Tools bolt to the last piece of a 20 kg robot arm, made 300 times a year. The tool face, which is the datum, follows ISO 9409-1-50-4-M6: four M6 and a 6 mm pin hole on a 50 mm circle, a 63 mm pilot and a 31.5 mm recess. Behind it, a torque sensor's ring, 98 mm across, bears at 33 mm with eight M4 threads on an 87 mm circle and a 3 mm dowel. The fixed wrist, 112 mm across, ends at 47; it carries a rubber ring whose lip, 106 mm across, runs on the last piece's flat rear rim and keeps splashes out of the gap. Two M12 x 1 sockets for the tool's cables must open sideways; each has a 9 mm wire tail, 11 mm long, and the wires come up the middle. Torque peaks at 107 N m. Splashes and frequent tool changes are to be expected.

The standard fixes the front and the sensor fixes the back, so the design lies in what fits between. I turn it from 6061 and drill it; the pilot needs anodising to last through many tool changes.

Behind the face is a pocket 78 mm across for wires and socket tails. It stops 14 mm short of the face, so the M6 holes, with 9.5 mm of thread, stay blind and let no water in. The eight M4 screws go in from the front, outside the pilot. Under their heads are 21 mm of metal, and at 107 N m each holds 107 / 0.0435 / 8 = 0.3 kN by friction.

The sockets sit 21 mm behind the face, a quarter turn apart, each on a 19 mm spot face that gives its seal a flat seat. The outside tapers from 108 to 98 mm, and the rear rim stays 1 mm clear of the wrist.

The part in CadQuery (millimetres):

```python
"""Tool flange. z points toward the tool, and the tool face lies at z = 121; depths behind the face count back from there."""

import math
import cadquery as cq

FLANGE_REACH = 121
SEAM = 1
PLAY = 0.04
PRESS = 0.02
HAND_MOUTH = 74
LEAD_IN = 0.6

# the size 20 drive that the flange bolts to
LIP = 17
OUT_Z = 19
SENSOR_D, SENSOR_T = 98, 12
BEAM_R = 38
LINK_PCD, LINK_N, LINK_M, LINK_GRIP = 87, 8, 4, 21
DOWEL = 3
TOP = OUT_Z + SENSOR_T  # the face that the next link bears on

FLANGE_PILOT, FLANGE_RECESS, FLANGE_PCD, FLANGE_DOWEL, FLANGE_FLOOR = 63, 31.5, 50, 6, 107
FLANGE_R = 54
FLANGE_END_R = 49
FLANGE_LAND = 12
SOCKET_Z, SOCKET_ANGLES, SOCKET_R, SOCKET_SUNK = 100, (315, 45), 49.5, 4.5
CLEAR = {4: 4.5}
HEAD = {4: 7}
DOWEL_L = 12

mouth, shoulder, face = HAND_MOUTH + SEAM, HAND_MOUTH - LIP + TOP, FLANGE_REACH
seat = face - 6
thick = seat - shoulder
sensor_r = SENSOR_D / 2
opening_r = max(BEAM_R + 1, sensor_r - 18)
pilot_r = (FLANGE_PILOT - PLAY) / 2
recess_r = FLANGE_RECESS / 2
edge = 0.5

# Turned blank, with its broken corners
flange = (
    cq.Workplane("XZ")
    .polyline([
        (sensor_r, mouth + LEAD_IN), (sensor_r + LEAD_IN, mouth),
        (FLANGE_R - edge, mouth), (FLANGE_R, mouth + edge),
        (FLANGE_R, mouth + FLANGE_LAND), (FLANGE_END_R, seat),
        (pilot_r, seat), (pilot_r, face - edge), (pilot_r - edge, face),
        (recess_r + edge, face), (recess_r, face - edge), (recess_r, seat),
        (0, seat), (0, FLANGE_FLOOR),
        (opening_r, FLANGE_FLOOR), (opening_r, shoulder), (sensor_r, shoulder),
    ])
    .close()
    .revolve(360, (0, 0, 0), (0, 1, 0))
)

# Counterbored link screws; they straddle x
link_screws = cq.Workplane("XY", origin=(0, 0, seat)).polarArray(LINK_PCD / 2, 180 / LINK_N, 360, LINK_N)
flange = flange.cut(link_screws.circle(CLEAR[LINK_M] / 2).extrude(-(thick + 1)))
flange = flange.cut(link_screws.circle((HEAD[LINK_M] + 1) / 2).extrude(-(thick - LINK_GRIP)))

# Dowel hole in the face on the sensor
flange = flange.cut(
    cq.Workplane("XY", origin=(0, -LINK_PCD / 2, shoulder))
    .circle((DOWEL - PRESS) / 2)
    .extrude(DOWEL_L / 2 + 1)
)

# Tool face: four M6 threads and a dowel hole
tool_screws = cq.Workplane("XY", origin=(0, 0, face)).polarArray(FLANGE_PCD / 2, 45, 360, 4)
flange = flange.cut(tool_screws.circle(5 / 2).extrude(-11.5))
flange = flange.cut(tool_screws.circle(6 / 2).extrude(-9.5))
flange = flange.cut(
    cq.Workplane("XY", origin=(FLANGE_PCD / 2, 0, face))
    .circle((FLANGE_DOWEL + 0.01) / 2)
    .extrude(-7)
)

# Sockets, each looking outward: a sunk seat and an M12 x 1 thread
for angle in SOCKET_ANGLES:
    x, y = math.cos(math.radians(angle)), math.sin(math.radians(angle))
    socket = cq.Workplane(cq.Plane(
        origin=(SOCKET_R * x, SOCKET_R * y, SOCKET_Z), xDir=(0, 0, 1), normal=(x, y, 0)
    ))
    flange = flange.cut(socket.circle(19 / 2).extrude(SOCKET_SUNK))
    flange = flange.cut(socket.circle(11 / 2).extrude(-15))
    flange = flange.cut(socket.circle(12 / 2).extrude(-13))

result = flange
```
